Foot of a turbomolecular pump, holding motor and bearings on one axis. Heights in mm from its underside; angles from +x, label at -90°.

- Flange: lands at 52.5, bore 49; seal between 95 and 100.3 diameter; M4 screws on a 109 circle at -24, 40, 90, 140, 204°. Exhaust gas comes down through its three 8 holes on a 60 circle at 117, 142, 167°.
- Motor: 40 h6, from 62 to 90, gripped tight; 150 W.
- Sensor: 3.4 diameter, beside the upper bearing; leads pass the motor.
- Upper bearing mount: needs a 30 bore, 101 to 110.5. Its cover: three M3 on a 39 circle.
- Bottom cap, which carries the lower bearing: 43 bore, seat at 6, four M3 on a 54 circle.
- Rotor bell, 51 bore, spins round it above 70.3.
- Exhaust M16 × 1: 117°, height 24.
- Socket: 12 hole, 63°, height 32, four M3 on an 18.3 square.
- Purge M6: -28°, height 24.
- Vents: M8, left and right of the label, height 40.
- Purged wiring kept apart from exhaust gas.
- Fan-cooled, below 60 °C when running; baked out at 80 °C.
- 2,000 a year.

The shape is a tower inside a finned bowl, with ports on several sides. At 2,000 a year that pays for a die, so it is cast in A380 and machined where parts seat or the rotor passes close.

The outside wall drafts 1 degree and the rooms 1.5. The wall is about 4.5 mm, or 3.3 mm behind the front fins, and the rim's top and the cap's seat carry 0.5 mm of stock, the tower's outside 0.4 to 1.3 mm. Cap bore, motor bore and upper bearing bore are turned in one chucking, since the cap holds the shaft's lower bearing.

The tower necks down to 47 mm, which leaves 2 mm all round inside the spinning bell. The motor bore is 39.95 mm for the shrink fit. A 3 mm wireway takes sensor leads past the motor, and two 6 mm holes above it let the motor room empty.

Two partitions, 2.4 mm thick at the top, at -37 and 90 degrees put socket and purge in one room, exhaust and vents in the other. Twelve upright fins draw with the die and give the fan its surface.

CAD program (build123d, mm):

```python
"""Base."""

from math import cos, radians, sin, tan
from build123d import *

FRONT = -90
UP = (Align.CENTER, Align.CENTER, Align.MIN)
EDGE = 0.5
LEAD_R, LEAD_Z = 0.7, 2  # lead-in for an O-ring
PITCH = {3: 0.5, 4: 0.7, 5: 0.8, 6: 1, 8: 1.25, 16: 1}
TAP_DRILL = {3: 2.5, 4: 3.3, 5: 4.2, 6: 5, 8: 6.8, 16: 15}
TAP_DEPTH = {3: 7, 4: 9, 6: 10, 8: 12.5}
CLEAR = {3: 3.4, 4: 4.5, 5: 5.5}
GLAND = {1.5: (2, 1.15), 2: (2.65, 1.55), 3.5: (5, 2.8)}  # cord: groove width, squeezed height
BASE_H, RIM_Z, RIM_R = 52.5, 46.5, 59
WALL_R, VALLEY_R = 50, 42.5
WALL, VALLEY_WALL = 4.2, 3
BAND_Z, BAND_HALF = 27, 47.2  # the band that carries the label
FINS, FIN_PITCH, FIN_FOOT_R, FIN_FOOT_T, FIN_T = 6, 17.2, 55.5, 3.6, 6
SIDE_FINS, SIDE_FIN_R, SIDE_FIN_T = (-9, 9, 27, 153, 171, 189), 57.5, 7
STOCK, DRAFT, CORE_DRAFT = 0.5, 1, 1.5
FIN_SPREAD, PARTING_Z = (FINS - 1) * FIN_PITCH / 2, BASE_H + STOCK
CAP_SEAT_Z, FLOOR_Z = 6, 7
PARTITIONS, PARTITION_T = (-37, 90), 2.4  # they part the purged wiring room from the exhaust room, into which both vents open
TOWER_R, TOWER_H, NECK_R, NECK_Z = 24.5, 110.5, 23.5, 60
REGISTER_R = TOWER_R - 0.025
CAP_BORE_R, MOTOR_R, MOTOR_Z, MOTOR_L, WINDING_ROOM_R, HEAD_Z, SEAT_R = 21.5, 20, 62, 28, 18.5, 101, 15
MOTOR_TOP = MOTOR_Z + MOTOR_L
BYPASS_D, BYPASS_Z = 6, 97.5  # the motor room empties and fills here, past the upper bearing
WIREWAY_W, WIREWAY_R, WIREWAY_TOP = 3, 21.3, 97  # it takes the thermistor's leads past the motor
BASE_SCREWS = (-24, 40, 90, 140, 204)
BASE_SCREW_R = 54.5
VENT_X, VENT_Y, VENT_Z, VENT_NOTCH, VENT_CORE_L = 34.5, -36.5, 40, 17, 7.5
PURGE_AT, PURGE_Z, PURGE_R, PURGE_SINK, PURGE_DEPTH = -28, 24, 47.5, 13.6, 10
PAD_R, PAD_W, PAD_TOP = 53, 26, 45
SOCKET_AT, SOCKET_Z, SOCKET_HOLE, SOCKET_SCREWS = 63, 32, 12, 18.3  # shell size 10
EXHAUST_AT, EXHAUST_Z, EXHAUST_DEPTH = 117, 24, 14
PLUG_SEAL, SOCKET_SEAL, STUB_SEAL = (8.5, 1.5), (14, 1.5), (17, 2)  # bore, cord
SOCKET_TAPPED = 5.5
THERMISTOR_HOLE = 3.5
THERMISTOR_R = 18
MOTOR_FIT = 0.05  # H6 on h6, paired by gauge to 0.03 to 0.04, so that the stator stays tight through a bake-out
PLATE_SCREWS = 3
PLATE_SCREW_R = 19.5
CAP_R = 32
CAP_SCREWS = 4
CAP_SCREW_R = 27
BASE_BORE = [
    (CAP_R + 1, 0), (CAP_R + 1, CAP_SEAT_Z), (CAP_BORE_R + LEAD_R, CAP_SEAT_Z), (CAP_BORE_R, CAP_SEAT_Z + LEAD_Z),
    (CAP_BORE_R, MOTOR_Z - 3), (MOTOR_R - MOTOR_FIT / 2, MOTOR_Z), (MOTOR_R - MOTOR_FIT / 2, MOTOR_TOP),
    (WINDING_ROOM_R, MOTOR_TOP), (WINDING_ROOM_R, HEAD_Z), (SEAT_R, HEAD_Z)]
BASE_MOUTH = [(SEAT_R + EDGE, TOWER_H), (SEAT_R, TOWER_H - 1)]
BASE_OUTSIDE = [(NECK_R, TOWER_H), (NECK_R, NECK_Z + 3), (REGISTER_R, NECK_Z), (REGISTER_R, BASE_H), (RIM_R, BASE_H)]


def polar(r, angle, z=0):
    return Vector(r * cos(radians(angle)), r * sin(radians(angle)), z)


def facing(angle, r, z):
    """An upright plane that looks outward at a bearing; its y is up."""
    return Plane(polar(r, angle, z), x_dir=polar(1, angle + 90), z_dir=polar(1, angle))


VENTS = [Plane((side * VENT_X, VENT_Y, VENT_Z), x_dir=(0, 1, 0), z_dir=(side, 0, 0)) for side in (1, -1)]
PURGE = facing(PURGE_AT, PURGE_R, PURGE_Z)
SOCKET = facing(SOCKET_AT, PAD_R, SOCKET_Z)
EXHAUST = facing(EXHAUST_AT, PAD_R, EXHAUST_Z)


def turned(section):
    with BuildPart() as body:
        with BuildSketch(Plane.XZ):
            Polygon(*section, align=None)
        revolve(axis=Axis.Z)
    return body.part


def ring(inner, outer, low, high):
    return turned([(inner, low), (outer, low), (outer, high), (inner, high)])


def seal_seat(bore, cord):
    """Radius and depth of the recess for an O-ring at a port's mouth."""
    return bore / 2 + cord + 0.1, GLAND[cord][1]


def tapped(d, depth=None, drilled=None):
    """A blind tapped hole below z = 0."""
    depth = depth or TAP_DEPTH[d]
    core, end = TAP_DRILL[d] / 2, drilled or depth + 2 * PITCH[d]
    return turned([(0, 0), (d / 2, 0), (d / 2, -depth), (core, -depth), (core, -end), (0, -end)])


def front_wedge(half):
    return [(0, 0), polar(2 * RIM_R, FRONT - half), polar(2 * RIM_R, FRONT + half)]


def wall_inside():
    """The inside of the base's wall, which steps in behind the notches and the front fins."""
    steps = [(VALLEY_R - 4, 41.5), (VALLEY_R - 0.8, 46), (VALLEY_R - 0.8, 54), (WALL_R, 63)]
    with BuildSketch() as outline:
        Circle(WALL_R - WALL)
        Polygon((0, 0), *[polar(r, FRONT - angle) for r, angle in steps], polar(3 * RIM_R, FRONT),
                *[polar(r, FRONT + angle) for r, angle in steps[::-1]], align=None, mode=Mode.SUBTRACT)
        Circle(VALLEY_R - VALLEY_WALL)
    return outline.sketch


def finned_outline(z):
    """Wall, fins and pads at a height; all of them taper toward the floor."""
    inset, share = (RIM_Z - z) * tan(radians(DRAFT)), z / BAND_Z
    fin_r, fin_t = FIN_FOOT_R + share * (RIM_R + STOCK - FIN_FOOT_R), FIN_FOOT_T + share * (FIN_T - FIN_FOOT_T)
    inward = (Align.MAX, Align.CENTER)
    with BuildSketch() as outline:
        Circle(WALL_R - inset)
        Polygon(*front_wedge(FIN_SPREAD), align=None, mode=Mode.SUBTRACT)
        Circle(VALLEY_R - inset)
        with PolarLocations(fin_r, FINS, FRONT - FIN_SPREAD, FINS * FIN_PITCH):
            Rectangle(fin_r - VALLEY_R + 3, fin_t, align=inward)
        with Locations([Rot(Z=angle) * Pos(SIDE_FIN_R - 1.5 * inset, 0) for angle in SIDE_FINS]):
            Rectangle(12, SIDE_FIN_T - 3 * inset, align=inward)
        with Locations([Rot(Z=angle) * Pos(PAD_R + 1 - inset, 0) for angle in (SOCKET_AT, EXHAUST_AT)]):
            Rectangle(12, PAD_W - 2 * inset, align=inward)
        fillet(outline.vertices(), 1.4)
    return outline.sketch


def base_rooms():
    """The exhaust room and the wiring room, round the tower."""
    floor = FLOOR_Z + WALL
    with BuildPart() as rooms:
        with BuildSketch(Plane.XY.offset(PARTING_Z)) as plan:
            add(wall_inside())
            Circle(TOWER_R + STOCK, mode=Mode.SUBTRACT)
            for angle in PARTITIONS:
                Rectangle(WALL_R, PARTITION_T, angle, (Align.MIN, Align.CENTER), Mode.SUBTRACT)
            fillet(plan.vertices(), 2.5)
        extrude(amount=floor - PARTING_Z, taper=CORE_DRAFT)
        fillet(rooms.edges().group_by(Axis.Z)[0], 1.2)
        with BuildSketch(Plane.XY.offset(PARTING_Z)), Locations([(side * (VENT_X - TAP_DEPTH[8]), VENT_Y + 1.5) for side in (1, -1)]):
            Circle(4.2)  # the ports beside the label open here
        extrude(amount=BAND_Z + 3 - PARTING_Z, taper=2)
        with BuildSketch(Plane.XY.offset(floor)), PolarLocations(CAP_SCREW_R, CAP_SCREWS):  # bosses
            Circle(4.2)
        extrude(amount=6, taper=4, mode=Mode.SUBTRACT)
        with BuildSketch(Plane.XY.offset(floor)), Locations(Rot(Z=PURGE_AT) * Pos(PURGE_R - 1.4, 0)):
            RectangleRounded(13, 15, 3)
        extrude(amount=PURGE_Z + 8 - floor, taper=2.5, mode=Mode.SUBTRACT)
    return rooms.part


def vent_notch(vent, stock=0, draft=0):
    """The notch at one side of the label."""
    with BuildPart() as notch:
        with BuildSketch(vent.offset(stock)), Locations((-10, 0)):
            SlotCenterToCenter(20, VENT_NOTCH - 2 * stock)
        extrude(amount=RIM_R, taper=-draft)
    return notch.part


def vent_core(vent):
    """The notch as cast, with the lead for its port."""
    return vent_notch(vent, STOCK, CORE_DRAFT) + vent * turned([(0, -VENT_CORE_L), (2.8, -VENT_CORE_L), (3.2, 2), (0, 2)])


def base_casting():
    """The base as it leaves the die."""
    with BuildPart() as band:
        add(ring(0, 2 * RIM_R, RIM_Z, PARTING_Z))
        with BuildSketch(Plane.XY.offset(RIM_Z)):
            Polygon(*front_wedge(BAND_HALF), align=None)
        extrude(amount=BAND_Z - RIM_Z, taper=3)
    with BuildPart() as recess:  # the bottom cap lies in it
        with BuildSketch(Plane.XY.offset(FLOOR_Z)) as plan:
            add(wall_inside())
            fillet(plan.vertices(), 2)
            offset(amount=-EDGE)
        extrude(amount=-FLOOR_Z, taper=-4)
        add(turned([(0, CAP_SEAT_Z - STOCK), (CAP_R, CAP_SEAT_Z - STOCK), (CAP_R + 1, FLOOR_Z), (0, FLOOR_Z)]), mode=Mode.SUBTRACT)
        fillet(recess.edges().group_by(Axis.Z)[-1], 1)
    with BuildPart() as base:
        loft([Pos(Z=z) * finned_outline(z) for z in (0, RIM_Z)], ruled=True)
        chamfer(base.edges().group_by(Axis.Z)[0], 0.7)  # bevels the foot of wall, fins and pads
        add(band.part)
        Cone(RIM_R + 0.4, RIM_R + 1.3, PARTING_Z, align=UP, mode=Mode.INTERSECT)
        with BuildSketch(Plane.XY.offset(BASE_H - 3.5)) as cores:  # behind the label, open between the fins
            with PolarLocations(VALLEY_R + 7.8, 3, FRONT - FIN_PITCH, 3 * FIN_PITCH):
                Trapezoid(8.8, 11.4, 82, rotation=90)
            fillet(cores.vertices(), 1.2)
            with Locations([polar(RIM_R - 5, FRONT + side * 33) for side in (1, -1)]):
                Circle(2.8)
        extrude(amount=BAND_Z - BASE_H + 3.5, taper=-CORE_DRAFT, mode=Mode.SUBTRACT)
        add([base_rooms(), recess.part, *map(vent_core, VENTS)], mode=Mode.SUBTRACT)
        with Locations(polar(VALLEY_R + 1, PARTITIONS[0])):  # cores out the heavy place where the partition meets the wall
            Cone(2.8, 2.1, 15, align=UP, mode=Mode.SUBTRACT)
        with Locations((0, 0, PARTING_Z)):
            Cone(TOWER_R + STOCK, NECK_R + 0.5, TOWER_H - BASE_H, align=UP)
        with BuildSketch(Plane.XZ) as core:  # motor bore
            Polygon((0, 0), (CAP_BORE_R - 0.25, 0), (MOTOR_R - 0.7, MOTOR_Z), (WINDING_ROOM_R - 0.7, HEAD_Z - STOCK),
                    (SEAT_R - 0.4, HEAD_Z - STOCK), (SEAT_R - 1, TOWER_H + STOCK), (0, TOWER_H + STOCK), align=None)
            fillet(core.vertices().group_by(Axis.Y)[2], 1.2)
        revolve(axis=Axis.Z, mode=Mode.SUBTRACT)
    return base.part


with BuildPart() as base:
    add(base_casting())
    add(turned([*BASE_OUTSIDE, (RIM_R, 0), *BASE_BORE, *BASE_MOUTH[::-1]]), mode=Mode.INTERSECT)
    for pad in (SOCKET, EXHAUST):
        with BuildSketch(pad), Locations((0, PAD_TOP / 2 - pad.origin.Z)):
            Rectangle(PAD_W + 2, PAD_TOP)
        extrude(amount=3, mode=Mode.SUBTRACT)
    add([vent_notch(vent) for vent in VENTS], mode=Mode.SUBTRACT)
    with Locations(*VENTS):
        add(tapped(8), mode=Mode.SUBTRACT)
    with Locations(PURGE):
        Cylinder(PURGE_SINK / 2, 6, align=UP, mode=Mode.SUBTRACT)
    for port, d, depth in ((PURGE, 6, PURGE_DEPTH), (EXHAUST, 16, EXHAUST_DEPTH), (SOCKET, SOCKET_HOLE, PAD_R - SEAT_R)):
        add(port * ring(0, d / 2, -depth, 0), mode=Mode.SUBTRACT)
    for port, seal in (*[(p, PLUG_SEAL) for p in (*VENTS, PURGE)], (EXHAUST, STUB_SEAL), (SOCKET, SOCKET_SEAL)):
        r, depth = seal_seat(*seal)
        add(port * ring(0, r, -depth, 0), mode=Mode.SUBTRACT)
    m3 = tapped(3)
    with Locations(SOCKET), GridLocations(SOCKET_SCREWS, SOCKET_SCREWS, 2, 2):
        add(tapped(3, SOCKET_TAPPED), mode=Mode.SUBTRACT)
    with Locations((0, 0, TOWER_H)), PolarLocations(PLATE_SCREW_R, PLATE_SCREWS):
        add(m3, mode=Mode.SUBTRACT)
    with Locations(Pos(Z=CAP_SEAT_Z) * Rot(X=180)), PolarLocations(CAP_SCREW_R, CAP_SCREWS):
        add(m3, mode=Mode.SUBTRACT)
    with Locations([polar(BASE_SCREW_R, angle, RIM_Z) for angle in BASE_SCREWS]):
        Cylinder(CLEAR[4] / 2, BASE_H, align=UP, mode=Mode.SUBTRACT)
    with Locations(polar(THERMISTOR_R, SOCKET_AT, MOTOR_TOP)):
        Cylinder(THERMISTOR_HOLE / 2, TOWER_H, align=UP, mode=Mode.SUBTRACT)
    with BuildSketch():
        Rectangle(WIREWAY_R, WIREWAY_W, SOCKET_AT, (Align.MIN, Align.CENTER))
    extrude(amount=WIREWAY_TOP, mode=Mode.SUBTRACT)
    with Locations(facing(0, 0, BYPASS_Z)):
        Hole(BYPASS_D / 2)

result = base.part
```
